To set the crimp height of a bench press in steps of 0.1 mm or finer, a piece between crosshead and ram must change their distance, carry 25 kN of thrust and lift the ram again. Below the crosshead's flat face hangs a spigot, 18 mm in diameter and 13 mm long, with a groove 5.2 mm wide and 15 mm across its floor, centred 8 mm down; the ram's end, tapped M24 x 1.5 and 27 mm deep, lies 25.5 mm below that face and must be able to go 1.5 mm down but never more than 0.5 mm up, or the dies open to an unsafe gap. With the dies shut, the setter works through slots 50 mm long and 8 mm high, chamfered 4 mm on the outside, in two side plates 10 mm thick and 52 mm apart, centred 7.5 mm below the crosshead's face, and reads the setting at a line on the crosshead's front; we build 300 presses a year.

A fine thread does the setting: with a 1.5 mm pitch and 30 lines, one line is 0.05 mm. The lines are cut in the 2 mm chamfer of the top edge, right under the crosshead's mark. On a 45 mm ring they lie about 4.5 mm apart, which is easy to read.

I turn ring and stud in one piece from 42CrMo4. The thrust enters on about 1,000 mm² of top face, 25 N/mm², and leaves through 21 mm of thread.

The body is 25 mm high. Its shoulder therefore meets the ram's end after 0.5 mm, a solid stop that no wrong setting can pass.

An 18 mm socket takes the spigot. Three M5 screws, 8 mm down, reach into its groove: loosened, they let the ring turn; one of them, tightened, locks it. They also lift the ram. Six 4.2 mm holes between them are for a tommy bar. The slots let a key or bar pass only within about 35° of square to the plates. Two opposite screws and six tommy holes at 45° steps would often be out of reach: with the screws square to the slots, the nearest tommy holes would stand 45° off; with the screws more than 35° off, no key would reach them through a slot. So the ring has nine holes at 40° steps: every third one is tapped M5 for a lock screw, the other six are for the bar. A screw then always stands within 30° of a slot's middle, and a tommy hole within 20°. The setter tightens the screw that his key reaches. The others stay a quarter turn loose, so I choose screws with a nylon patch, which keeps them from winding out of the groove. A 3 mm relief ends the thread cleanly at the shoulder. The ring is blackened.

The part in CadQuery (millimetres):

```python
"""Adjusting ring."""

from math import radians, tan
import cadquery as cq

RELIEF_W, RELIEF_DEPTH = 3, 1.2  # of threads with a pitch of 1.5
ANVIL_TOP = 96
RAM_Y = -88
TOP_PIN = (RAM_Y, 447)
LINK_L = 38
SHORT_STROKE = 5.4
SAFE_GAP = 6
SHUT_SHORT = 0.5  # the toggle stops so far short of straight: 25 kN at 5 bar, and at 6 bar it stalls at about 31
RAM_PIN = (RAM_Y, TOP_PIN[1] - 2 * (LINK_L - (SHUT_SHORT + SHORT_STROKE) / 2))
HOLDER_H = 18
LOWER_SEAT_H = 12
UPPER_SEAT_H = 25
SOCKET_SPARE = 0.5
HOLDER_SPIGOT_D = 18
LOWER_ADAPTER_H = 25
UPPER_ADAPTER_H = 16
DIE_SHUT_H = 12
LOWER_HOLDER_Z = ANVIL_TOP + LOWER_SEAT_H
LOWER_ADAPTER_Z = LOWER_HOLDER_Z + HOLDER_H
LOWER_DIE_Z = LOWER_ADAPTER_Z + LOWER_ADAPTER_H
UPPER_DIE_Z = LOWER_DIE_Z + DIE_SHUT_H + SHORT_STROKE
UPPER_ADAPTER_Z = UPPER_DIE_Z + UPPER_ADAPTER_H
UPPER_HOLDER_Z = UPPER_ADAPTER_Z + HOLDER_H
RAM_Z = UPPER_HOLDER_Z + UPPER_SEAT_H
RAM_L = 101
RING_D = 45
RING_NECK_D = 30
RING_HOLE_Z = -8
RING_HOLES = 9
RING_CHAMFER = 2
TOMMY_D = 4.2
LINE_DEPTH = 0.25
RING_THREAD = 24
RING_STUD = 25
RING_LINES = 30
CROSSHEAD_H = 23
CROSSHEAD_SPIGOT_L = 13
RING_Z = RAM_PIN[1] - CROSSHEAD_H
RING_RISE = SAFE_GAP - SHORT_STROKE - 0.1
RING_H = round(RING_Z - RAM_Z - RAM_L - RING_RISE, 1)

r, neck, stud, tip = RING_D / 2, RING_NECK_D / 2, RING_THREAD / 2, -RING_H - RING_STUD
ring = (
    cq.Workplane("XZ")
    .polyline([
        (0, 0), (r - RING_CHAMFER, 0), (r, -RING_CHAMFER), (r, -15), (neck + 1, -19.5), (neck, -RING_H), (stud - RELIEF_DEPTH, -RING_H),
        (stud - RELIEF_DEPTH, -RING_H - RELIEF_W), (stud, -RING_H - RELIEF_W), (stud, tip + 1), (stud - 1, tip), (0, tip),
    ])
    .close()
    .revolve(360, (0, 0, 0), (0, 1, 0))
    .faces(">Z").workplane(origin=(0, 0, 0))
    .hole(HOLDER_SPIGOT_D, CROSSHEAD_SPIGOT_L + SOCKET_SPARE)
    .faces(">Z").edges(cq.selectors.RadiusNthSelector(0)).chamfer(0.5)
)

# for a lock screw; three turn with the ring, and one always stands within 30 degrees of a side slot's middle
lock = cq.Workplane("YZ", origin=(0, 0, RING_HOLE_Z)).circle(5 / 2).extrude(-RING_D)

# for a tommy bar
tommy = (
    cq.Workplane("XZ", origin=(-r, 0, RING_HOLE_Z))
    .polyline([(0, 0), (0, TOMMY_D / 2), (7, TOMMY_D / 2), (7 + TOMMY_D / 2 / tan(radians(118 / 2)), 0)])
    .close()
    .revolve(360, (0, 0, 0), (1, 0, 0))
)
for k in range(RING_HOLES):
    hole = tommy if k % 3 else lock  # every third hole takes a lock screw
    ring = ring.cut(hole.rotate((0, 0, 0), (0, 0, 1), k * 360 / RING_HOLES))

# graduation lines across the chamfer
line = (
    cq.Workplane(cq.Plane(origin=(r - RING_CHAMFER / 2, 0, -RING_CHAMFER / 2), xDir=(0, 1, 0), normal=(1, 0, -1)))
    .polygon(4, 2 * LINE_DEPTH)
    .extrude(1.5 * RING_CHAMFER, both=True)
)
for k in range(RING_LINES):
    ring = ring.cut(line.rotate((0, 0, 0), (0, 0, 1), 90 + k * 360 / RING_LINES))

result = ring
```
